- Yearly need: 6,000.
- Clamps the upper lip of a rubber bellows against the underside of a mower's body, so that hose water (IPX5) and clippings stay out.
- Datum: bellows axis; z = 0 at the flat underside, negative downward.
- Lip: 66 mm outer radius, 2 mm thick. A bead at 64.5 mm radius stands 0.6 mm up toward the body and must be pressed flat all round.
- The folds below the lip reach 61 mm radius and move with a 40 mm stroke.
- The body has eight pilot holes for 2.9 mm thread-forming screws on a 70.5 mm radius, every 45° from 22.5°.
- The cutter guard rises to z = -35.

The bead has to be squeezed evenly, though the screws are 54 mm apart. So the squeeze is set by shape and not by torque: the ring has a recess 2 mm deep out to 67 mm radius. The lip fills it, and the ring's outer face bottoms on the body just as the 0.6 mm bead is flat.

Between the screws the bead pushes the ring away. A rim at the outer edge, reaching down to z = -11, stiffens it there; the plate alone is 3.8 mm thick, and only 1.8 mm under the lip. The rim stands outside the screw heads and stays 24 mm above the guard.

The 61.6 mm bore radius clears the folds by 0.6 mm. PP-GF30 is stiff and takes up hardly any water. The ring has no undercut, so a plain two-part mould makes it.

The part in build123d (millimetres):

```python
"""Bellows ring."""

import math
from build123d import *

CLEAR_3 = 3.3
CORNER_R = 1.5
BELLOWS_R = (44, 61)
BELLOWS_SCREWS = [(70.5, 22.5 + k * 45) for k in range(8)]


def polar(r, angle):
    return r * math.cos(math.radians(angle)), r * math.sin(math.radians(angle))


def circle_of(places):
    return [polar(r, a) for r, a in places]


def outline(corners, grow=0, z=0):
    """A closed outline through corners (x, y, radius), moved outward by grow."""
    points, ends = [Vector(x, y, z) for x, y, _ in corners], []
    hand = math.copysign(1, sum(a.X * b.Y - b.X * a.Y for a, b in zip(points, points[1:] + points[:1])))
    for k, p in enumerate(points):
        a, b = (p - points[k - 1]).normalized(), (points[(k + 1) % len(points)] - p).normalized()
        turn = math.atan2(a.cross(b).Z, a.dot(b))
        p = p + Vector(a.Y + b.Y, -a.X - b.X) * (hand * grow / (1 + a.dot(b)))
        r = corners[k][2] and max(corners[k][2] + grow * hand * math.copysign(1, turn), 0.3)
        back = r * math.tan(abs(turn) / 2)
        ends.append((p - a * back, p + (b - a).normalized() * (r / math.cos(turn / 2) - r), p + b * back) if r else (p,))
    edges = []
    for k, end in enumerate(ends):
        edges += [Edge.make_three_point_arc(*end)] if len(end) > 1 else []
        edges.append(Edge.make_line(end[-1], ends[(k + 1) % len(ends)][0]))
    return Wire(edges)


def turned(points):
    """A section (radius, z), revolved about z."""
    return Solid.revolve(Face(Wire.make_polygon([(r, 0, z) for r, z in points])), 360, Axis.Z)


def rounded(points):
    """A section (radius, z) whose corners may have a radius as their third size, revolved about z."""
    return Solid.revolve(Face(Plane.XZ.location * outline([(*point, 0)[:3] for point in points])), 360, Axis.Z)


def peg(d, z0, z1, draft=0):
    """A round peg, d across at z0, narrowing toward z1 by the draft."""
    return turned([(0, z0), (d / 2, z0), (d / 2 - abs(z1 - z0) * math.tan(math.radians(draft)), z1), (0, z1)])


def each(places, *solids):
    """Copies of the solids at each of the places (x, y)."""
    return [Pos(x, y) * solid for x, y in places for solid in solids]


BELLOWS_LIP = (39, 66)
RING_OUT, RING_THICK, RING_RIM = 77.5, 3.8, 11

with BuildPart() as ring:
    add(rounded([(BELLOWS_R[1] + 0.6, -RING_THICK), (RING_OUT - 2.6, -RING_THICK, CORNER_R), (RING_OUT - 2.4, -RING_RIM), (RING_OUT - 0.2, -RING_RIM), (RING_OUT, 0),
                 (BELLOWS_LIP[1] + 1.1, 0), (BELLOWS_LIP[1] + 1, -2, 1), (BELLOWS_R[1] + 0.6, -2)]))
    add(each(circle_of(BELLOWS_SCREWS), peg(CLEAR_3, -RING_THICK, 0)), mode=Mode.SUBTRACT)

result = ring.part
```
